Behind a wire heater that reaches 1,300 °C in vacuum, three of these reflect heat back toward the furnace. They sit one behind another, held between tubular spacers.

Positions are from the furnace axis:
- three 2 mm rods at radius 19.8 mm, 45°, 165° and 285°, with spacers 2.8 mm across
- a 3 mm temperature probe on the axis
- two ceramic sleeves, 3.4 mm across, at radius 17.2 mm, 93° and 117°
- a surrounding cylinder of 44.2 mm bore

Gas must pump out rearward through 4 mm openings in a plate behind, at radius 8.5 mm, 75°, 195° and 315°. The heater must not shine straight along the axis into those openings. 180 are needed each year.

At this heat in high vacuum the shield wants a refractory metal, and a thin one conducts and stores little. Tantalum foil of 0.125 mm does it, laser cut flat with no tooling.

The disc is 43.4 mm across, which leaves 0.4 mm all round inside the cylinder. Three 2.2 mm holes locate it on the rods and are smaller than the 2.8 mm spacers, so the spacers can hold it.

One 3.8 mm hole size serves everything else. It gives 0.4 mm round the probe and 0.2 mm round the sleeves. Three more such holes let gas through at radius 8.5 mm, at 15°, 135° and 255°. They sit 60° away from the openings behind, so no ray parallel to the axis passes both. That holds one way up only: turned over, the disc still fits the rods, probe and sleeves, but its three gas holes lie exactly over the openings. As each disc goes on, look along the axis from the heater's side, and turn the disc over if the openings show through.

CAD program (CadQuery, mm):

```python
"""Bottom shield."""

from math import cos, radians, sin
import cadquery as cq

POWER_ANGLE = 105
STRUT_ANGLE = POWER_ANGLE + 180
FOIL = 0.125
PUMP_R = 8.5
WIRE_D = 0.7
WIRE_R = 17
RUNS = 24
RING_D = 43.4
ROD_HOLE = 2.2
ROD_R = 19.8
DISC_HOLE = 3.8
ROD_ANGLES = [STRUT_ANGLE + a for a in (-120, 0, 120)]
CAN_SCREW_ANGLES = [a + 30 for a in ROD_ANGLES]
LEAD_D = 2
LEAD_X, LEAD_Y = WIRE_R * cos(radians(180 / RUNS)), WIRE_R * sin(radians(180 / RUNS)) + (WIRE_D + LEAD_D) / 2
POWER_TURN = cq.Location((0, 0, 0), (0, 0, 1), POWER_ANGLE)
LEADS = [(POWER_TURN * cq.Location((LEAD_X, y, 0))).toTuple()[0][:2] for y in (-LEAD_Y, LEAD_Y)]


def polar(r, *angles):
    return [(r * cos(radians(a)), r * sin(radians(a))) for a in angles]


result = (
    cq.Workplane("XY")
    .circle(RING_D / 2)
    .pushPoints([(0, 0), *LEADS, *polar(-PUMP_R, *CAN_SCREW_ANGLES)])
    .circle(DISC_HOLE / 2)  # probe, leads, and pumping holes out of line with the base plate's
    .pushPoints(polar(ROD_R, *ROD_ANGLES))
    .circle(ROD_HOLE / 2)
    .extrude(FOIL)
)
```
